Rolls of dicing tape, up to 8 kg each, are slid onto a spindle that stands out from an upright plate. Three equal rods stand out from the same plate. One ties it to an outer cheek; the other two fence the roll. Lengths are from the plate's face.

- Plate: one 5.5 mm hole on each rod's axis, with 12 mm of metal under the screw's head.
- Outer cheek: 10 mm thick, its inner face at 445 mm, with a 5.5 mm hole. It must stand parallel to the plate.
- Fence: a 3 mm bracket joins the two free ends at 445 mm, also through 5.5 mm holes.
- Load: during loading, half a roll's weight, 39 N, may rest on one fence rod 230 mm out. The free end may give 0.5 mm.
- M5 screws, 8 and 20 mm long, are in stock.
- Indoors, in a clean room.
- 60 a year.

One rod design covers both jobs, because the cheek and the fence's bracket lie at the same 445 mm.

I use round bright bar of S235, 20 mm across. The lathe only faces it to length, chamfers the ends by 0.5 mm and taps them. Faces turned square to the axis keep the cheek parallel to the plate. Zinc plating keeps off rust.

The fence rods are the loaded ones, as they are held at one end only. At the plate, the rod sees 39 x 230 / 785 = 11 MPa and its screw about 39 x 230 / 9.5 = 940 N, which is light. Unaided, the free end gives 39 x 230² x (3 x 445 − 230) / (6 x 210,000 x 7,854) = 0.23 mm. Aluminium would give three times as much.

Each end has a central M5 thread. A 20 mm screw reaches 20 − 12 = 8 mm in at the plate and 20 − 10 = 10 mm at the cheek, so the threads are 10.5 and 12.5 mm deep. The fence's bracket takes the 8 mm screws.

The part in FreeCAD (millimetres):

```python
"""Tie rod."""

import math

import FreeCAD as App
import Part
from FreeCAD import Vector

X = Vector(1, 0, 0)
Z = Vector(0, 0, 1)
ORIGIN = Vector(0, 0, 0)
THREAD_PITCH = {5: 0.8}
TAPE_PLATE_X1 = 580
TAPE_CHEEK_X0 = 1025
TIE_ROD_D = 20
TIE_ROD_LENGTH = TAPE_CHEEK_X0 - TAPE_PLATE_X1
SCREW_D, SCREW_LENGTH = 5, 20
ROOT_GRIP, END_GRIP = 12, 10


def turned(d, length, edge=0.5):
    """A round bar from z = 0, with both ends chamfered."""
    r = d / 2
    points = [
        ORIGIN,
        Vector(r - edge, 0, 0),
        Vector(r, 0, edge),
        Vector(r, 0, length - edge),
        Vector(r - edge, 0, length),
        Vector(0, 0, length),
        ORIGIN,
    ]
    return Part.Face(Part.makePolygon(points)).revolve(ORIGIN, Z, 360)


def tap_depth(d, length, grip):
    return length - grip + math.ceil(6 * THREAD_PITCH[d]) / 2


def make_tie_rod():
    rod = turned(TIE_ROD_D, TIE_ROD_LENGTH)
    root_tap = Part.makeCylinder(SCREW_D / 2, tap_depth(SCREW_D, SCREW_LENGTH, ROOT_GRIP), ORIGIN, Z)
    end_tap = Part.makeCylinder(
        SCREW_D / 2, tap_depth(SCREW_D, SCREW_LENGTH, END_GRIP), Vector(0, 0, TIE_ROD_LENGTH), -Z
    )
    return rod.cut([root_tap, end_tap])


result = make_tie_rod()
Part.show(result)
```
